The left wing of our drone is hollow and open below. This cover closes it, holds the servo and keeps the elevon's horn off the ground. Datum: centre line x = 0, nose y = 0, ground z = 0.

It meets the wing at z = 37 out to x = 230, then along a 3° rise to x = 532, and completes the wing's lower surface. The hinge line starts at (250, 413, 42.6) and sweeps back 15°. The horn hangs 42 mm along it and reaches down to z = 25. The servo, 22.8 × 12.2 × 22.7 mm with ears 32.3 mm long, lies on its side 72 mm ahead of the line. A removable lid, 46 × 52 × 1.2 mm, goes under it, on two 5 mm dowels with 8 mm square heads inside. A lead runs to the root at y = 314. It ends there in a plug of 22 × 7.8 × 2.6 mm, from x = 124 to 146, with a flange of 2 × 11 × 5 mm at x = 141. The cover also takes the underside of the spar's sleeve, a 9 mm tube at y = 298 that ends at x = 300, and of the 4 mm root pin at y = 207, which ends at x = 178. Plug, sleeve and pin are centred on z = 37. A carbon strip, 320 × 10 × 0.8 mm, stands on edge in it from (214, 236.5, 32.5), swept back 31° and rising 2.3°.

Landing puts up to 15 N on the wing's underside, in wet grass. 10,000 a year.

Everything the servo needs goes into this piece while it's still open on the bench, so its seats face up. I mould it in 150 g/L foam: a 3 mm skin on 3 mm ribs 38 mm apart, with a solid block round the servo. The block has an opening right through for case and ears, a recess for the lid and two stepped holes that trap the dowels' heads on the inside. Notches in the ribs take the lead.

A foam runner is moulded on the underside beside the horn. It tapers to a foot of 13 × 5 mm at z = 18, about 7 mm below the horn, so it touches first. At 15 N the foot sees 0.24 MPa. A rib inside stands over the runner to keep it from pushing the skin in.

The edges that enter the wing have 1° of draft, so the cover seats before the glue is squeezed out.

The model, in CadQuery:

```python
"""Left wing cover."""

import math
import cadquery as cq

DATUM = 34  # height of the root chord over the floor
ROOT_X, ROOT_Y, TOE = 144, 145, 0.06  # the wing seam at the leading edge, and how far it runs inward a mm
TOE_END = 500  # the ribs are parallel from here outward
EDGE = 3  # trailing edge
WING_ROWS = [  # x, z, cant; y of nose and crest; thickness above and below; y and rise of the tail
    (ROOT_X, 0, 0, ROOT_Y, 236, 17, 13, 406, 0),
    (163, 0, 0, 159, 246, 17, 13, 423, 2),
    (188, 1, 0, 177, 260, 16, 12, 466, 6),
    (215, 2, 0, 195, 274, 16, 12, 467, 5),
    (260, 4, 0, 225, 299, 15, 11, 463, 0),
    (390, 10, 0, 309, 365, 12, 9, 493, 2),
    (520, 16, 0, 392, 430, 10, 6, 523, 4),
    (547, 19, 25, 407, 443, 9, 5, 532, 4),
    (560, 34, 66, 420, 454, 8, 5, 544, 4),
    (566, 59, 80, 440, 470, 6, 5, 559, 3),
    (571, 97, 80, 472, 497, 4, 4, 576, 3),
]
WING_RIBS = 49
DRAFT, FOAM_DRAFT, RIB_DRAFT = 1, 2, 0.5
GLUE = 0.1
SKIN = 3
SPLIT = 37  # joint of the upper and lower mouldings
SPAR_Y = 298
SLEEVE_D = 9
SLEEVE_X = 136
SLEEVE_L = 164
PIN_Y, PIN_D, PIN_X, PIN_L = 207, 4, 110, 68
LOCK_Y = 252
LEAD_Y, LEAD_SIZE = 314, (10, 5)  # notches in the ribs for the servo's lead
PLUG_X = 124
PLUG_SIZE = (22, 7.8, 2.6)
FLANGE_X, FLANGE_SIZE = 141, (2, 11, 5)  # the plug's anchor in the foam
JOINT_X, JOINT_RISE = 230, 3  # the joint with the cover is level as far as this, then follows the dihedral
WING_COVER = [(120, 137), (160, 166), (257, 234), (532, 409), (532, 482), (508, 475), (252, 407), (190, 412), (160, 388), (120, 364)]
WING_HOLLOW = [(147, 160), (160, 170), (211, 205), (211, 210), (257, 241), (529, 416), (529, 478), (508, 472), (252, 404), (191, 409), (161, 385), (135, 366)]
RIB_X, RIB_PITCH, RIB_COUNT = 180, 38, 9
WING_FRAMES = [*((RIB_X + k * RIB_PITCH, 320, 400, SKIN, 90) for k in range(RIB_COUNT)),
               (142, SPAR_Y, 14, 15, 0), (298, SPAR_Y - 6, 16, 27, 0), (175, PIN_Y, 10, 9, 0), (146, LOCK_Y, 20, 31, 0), (141, LEAD_Y - 1, 16, 19, 0)]
SERVO_PAD = (29, -72, 52, 58)  # round the servo, from the hinge line
STRIP_AT, STRIP_L, STRIP_H, STRIP_T, STRIP_SWEEP, STRIP_RISE = (214, 236.5, 32.5), 320, 10, 0.8, 31, 2.3  # the outer spar, which three ribs and a block tie to the tube
HINGE_AT = (250, 413, 42.6)
HINGE_SWEEP = 15
HINGE_RISE = 2.6
RUNNER_X, RUNNER_Z, RUNNER_TOP, RUNNER_FOOT = 60, (38.5, 18), (-38, 58, 8), (-17, 13, 5)  # lands ahead of the horn; middle, length and width
LINK_X, SERVO_Y, SERVO_Z = 42, -72, -5.6
ARM_MID = 14.25
SERVO_L = 22.8
SERVO_W = 12.2
SERVO_EARS = 32.3
SERVO_EAR_T = 2.5
SERVO_UP = 6.8
SERVO_DOWN = 15.9
SERVO_AXIS = 6.1
LID_L = 46
LID_W = 52
LID_X = -13
LID_R = 4
LID_SCREWS = [(-18.5, 22), (-18.5, -22)]
DOWEL_L = 7
DOWEL_HEAD = 8
BOSS_D = 5


def pos(x, y, z=0):
    return cq.Location(cq.Vector(x, y, z))


def turn(angle, axis=(0, 0, 1)):
    return cq.Location(cq.Vector(0, 0, 0), cq.Vector(*axis), angle)


def hinge_frame():
    """X along the hinge line toward +x, Y aft, Z up, from the elevon's inner end."""
    return pos(*HINGE_AT) * turn(HINGE_SWEEP) * turn(-HINGE_RISE, (0, 1, 0))


def lid_frame():
    """The servo cover's inner face, under the arm, with X outboard."""
    return hinge_frame() * pos(LINK_X, SERVO_Y, SERVO_Z - SERVO_W / 2)


def strip_frame():
    return pos(*STRIP_AT) * turn(STRIP_SWEEP) * turn(-STRIP_RISE, (0, 1, 0))


def between(rows, keys, key):
    """The row at key, on curves that pass through the given rows and never overshoot them."""
    rates = [[(v - u) / (q - p) for u, v in zip(a, b)] for a, b, p, q in zip(rows, rows[1:], keys, keys[1:])]
    slopes = [rates[0], *([2 * p * q / (p + q) if p * q > 0 else 0 for p, q in zip(a, b)] for a, b in zip(rates, rates[1:])), rates[-1]]
    k = max(0, min(sum(key >= v for v in keys) - 1, len(rows) - 2))
    h = keys[k + 1] - keys[k]
    t = (key - keys[k]) / h
    return [(1 + 2 * t) * (1 - t) ** 2 * a + t * (1 - t) ** 2 * h * p + t * t * (3 - 2 * t) * b + t * t * (t - 1) * h * q
            for a, b, p, q in zip(rows[k], rows[k + 1], slopes[k], slopes[k + 1])]


def fall(s):
    return s * s * (1.4 - 0.4 * s)


def flank(nose, crest, tail):
    """One side of an aerofoil: a quarter ellipse to its crest, then a cubic to its tail."""
    front = [(crest[0] + (nose[0] - crest[0]) * math.cos(a), nose[1] + (crest[1] - nose[1]) * math.sin(a)) for a in map(math.radians, range(15, 91, 15))]
    rear = [(crest[0] + (tail[0] - crest[0]) * s, crest[1] + (tail[1] - crest[1]) * fall(s)) for s in (0.24, 0.45, 0.64, 0.82, 1)]
    return front + rear


def aerofoil(place, nose, crest, keel, tail, edge):
    outline = (*flank(nose, crest, (tail[0], tail[1] + edge / 2))[::-1], nose, *flank(nose, keel, (tail[0], tail[1] - edge / 2)))
    points = [place(*p) for p in outline]
    return cq.Wire.assembleEdges([
        cq.Edge.makeSpline(points, parameters=[float(k) for k in range(len(points))]),
        cq.Edge.makeLine(points[-1], points[0]),
    ])


def rib(x, z, toe, cant):
    """Places a rib's (y, height) in the aircraft."""
    a = math.radians(cant)
    return lambda y, h: cq.Vector(x - toe * (y - ROOT_Y) - h * math.sin(a), y, DATUM + z + h * math.cos(a))


def wing_ribs():
    run = [0]
    for a, b in zip(WING_ROWS, WING_ROWS[1:]):
        run.append(run[-1] + math.dist(a[:2], b[:2]))
    rows = [between(WING_ROWS, run, run[-1] * k / (WING_RIBS - 1)) for k in range(WING_RIBS)]
    return [(rib(x, z, TOE * max(0, TOE_END - x) / (TOE_END - ROOT_X), cant), (nose, 0), (crest, top), (crest, -bottom), (tail, rise), EDGE)
            for x, z, cant, nose, crest, top, bottom, tail, rise in rows]


def cored(rib, upper, lower, ahead):
    """The inside of a rib's skin, which ends where the section is little more than two skins thick."""
    place, nose, crest, keel, tail, edge = rib
    run = min(0.98, (1 - max(0, upper + lower + 1.5 - edge) / (crest[1] - keel[1] - edge)) ** 0.6)
    y = crest[0] + (tail[0] - crest[0]) * run
    top, bottom = (z + (tail[1] + way * edge / 2 - z) * fall((y - start) / (tail[0] - start)) for (start, z), way in ((crest, 1), (keel, -1)))
    top, bottom = top - upper, bottom + lower
    return place, (nose[0] + ahead, nose[1]), (crest[0], crest[1] - upper), (keel[0], keel[1] + lower), (y, (top + bottom) / 2), top - bottom


def lofted(ribs):
    return cq.Solid.makeLoft([aerofoil(*r) for r in ribs])


def wing_skin():
    return lofted(wing_ribs())


def wing_core(wall=SKIN):
    return lofted([cored(r, wall, wall, 1.5 * wall) for r in wing_ribs() if r[0](*r[1]).x < 542])


def plan(outline, corner=0):
    """A closed outline at z = 0, with its corners rounded."""
    wire = cq.Wire.makePolygon([cq.Vector(x, y, 0) for x, y in outline], close=True)
    if not corner:
        return wire
    face = cq.Face.makeFromWires(wire)
    return face.fillet2D(corner, face.Vertices()).outerWire()


def rectangle(length, width, corner=0):
    x, y = length / 2, width / 2
    return plan([(-x, -y), (x, -y), (x, y), (-x, y)], corner)


def drafted(wire, depth, taper):
    """A prism up (depth > 0) or down from its plan, which widens by `taper` on the way."""
    end = wire.offset2D(abs(depth) * math.tan(math.radians(taper)), "intersection")[0]
    return cq.Solid.makeLoft([wire, end.moved(pos(0, 0, depth))])


def pocket(at, length, width, depth, taper=FOAM_DRAFT, corner=1):
    """A rounded box from its floor at `at`, opening up (depth > 0) or down."""
    return drafted(rectangle(length, width, corner), depth, taper).moved(at)


def bore(x, y, diameter, length):
    """A round seat along x, on the joint of the mouldings."""
    return cq.Solid.makeCylinder(diameter / 2, length, cq.Vector(x, y, SPLIT), cq.Vector(1, 0, 0))


def joint_z(x):
    return SPLIT + max(0, abs(x) - JOINT_X) * math.tan(math.radians(JOINT_RISE))


def hollow(core, outline, ribs):
    """The room between the skins, less the ribs of the lower moulding."""
    room = cq.Workplane(obj=core).intersect(drafted(plan(outline, 2), -75, -RIB_DRAFT).moved(pos(0, 0, SPLIT + 24)))
    for x, y, length, width, angle in ribs:
        room = room.cut(pocket(pos(x, y, joint_z(x) + 4) * turn(angle), length, width, -70, RIB_DRAFT, 0))
    return room


def lead_way(x, length):
    return cq.Workplane("XY").box(length, *LEAD_SIZE, centered=(False, True, True)).translate((x, LEAD_Y, SPLIT))


def cover_rebate():
    tip = WING_ROWS[-1][0]
    under_joint = (
        cq.Workplane("XZ", origin=(0, 600, 0))
        .polyline([(0, 0), (tip, 0), (tip, joint_z(tip)), (JOINT_X, SPLIT), (0, SPLIT)])
        .close()
        .extrude(600)
    )
    return under_joint.intersect(drafted(plan(WING_COVER, 6), -45, DRAFT).moved(pos(0, 0, joint_z(tip) + 1)))


def plug_seat(x, size):
    return pocket(pos(x + size[0] / 2, LEAD_Y, SPLIT - size[2] / 2 - GLUE), size[0] + 2 * GLUE, size[1] + 2 * GLUE, 4, corner=0)


def wing_hollows():
    """The room and the seats inside the left wing's cover."""
    servo = hinge_frame() * pos(LINK_X - ARM_MID, SERVO_Y, SERVO_Z + SERVO_W / 2 + GLUE)
    aft, tall = SERVO_L / 2 - SERVO_AXIS, SERVO_UP + SERVO_DOWN
    pads = [SERVO_PAD, (RUNNER_X, -26, SKIN, 40)]
    pads = [(*(hinge_frame() * pos(x, y)).toTuple()[0][:2], length, width, HINGE_SWEEP) for x, y, length, width in pads]
    lead_x = PLUG_X + PLUG_SIZE[0]
    return [
        hollow(wing_core(), WING_HOLLOW, WING_FRAMES + pads),
        bore(ROOT_X - 24, SPAR_Y, SLEEVE_D + GLUE, SLEEVE_X + SLEEVE_L - ROOT_X + 24), bore(PIN_X, PIN_Y, PIN_D + GLUE, PIN_L),
        plug_seat(PLUG_X, PLUG_SIZE), plug_seat(FLANGE_X, FLANGE_SIZE), lead_way(lead_x, RIB_X + 2 * RIB_PITCH + SKIN - lead_x),
        pocket(strip_frame() * pos(STRIP_L / 2, 0, -GLUE), STRIP_L + 1, STRIP_T + 2 * GLUE, STRIP_H, FOAM_DRAFT, 0),
        pocket(servo * pos(SERVO_UP - tall / 2, aft), tall + 2 * GLUE, SERVO_L + 2 * GLUE, -20, DRAFT, 0.5),
        pocket(pos(JOINT_X + 30, SPAR_Y, SPLIT - 0.2), 2 * (SLEEVE_X + SLEEVE_L - JOINT_X - 30) + GLUE, SLEEVE_D + 2 * GLUE, 10, corner=0),
        pocket(servo * pos(SERVO_EAR_T / 2, aft), SERVO_EAR_T + 2 * GLUE, SERVO_EARS + 2 * GLUE, -20, DRAFT, 0.5),
        pocket(servo * pos(SERVO_UP + 5, 1), 13, 23, -20, DRAFT), pocket(servo * pos(-SERVO_DOWN + 3, -12), 9, 14, -20, DRAFT),
        pocket(lid_frame() * pos(LID_X, 0), LID_L + 0.4, LID_W + 0.4, -8, 3, LID_R + 0.2),
        *(pocket(lid_frame() * pos(*spot, DOWEL_L), DOWEL_HEAD + 2 * GLUE, DOWEL_HEAD + 2 * GLUE, 6, corner=0) for spot in LID_SCREWS),
        *(cq.Solid.makeCylinder(BOSS_D / 2 + 2 * GLUE, DOWEL_L + 2).moved(lid_frame() * pos(*spot, -1)) for spot in LID_SCREWS),
    ]


def runner():
    """The fin under the left wing that meets the ground before the horn does."""
    return cq.Solid.makeLoft([
        rectangle(width, length, 2).moved(pos(*HINGE_AT[:2], z) * turn(HINGE_SWEEP) * pos(RUNNER_X, y))
        for z, (y, length, width) in zip(RUNNER_Z, (RUNNER_TOP, RUNNER_FOOT))
    ])


def make_left_wing_cover():
    cover = cq.Workplane(obj=wing_skin()).intersect(cover_rebate()).union(runner())
    for room in wing_hollows():
        cover = cover.cut(room)
    return cover


result = make_left_wing_cover()
```
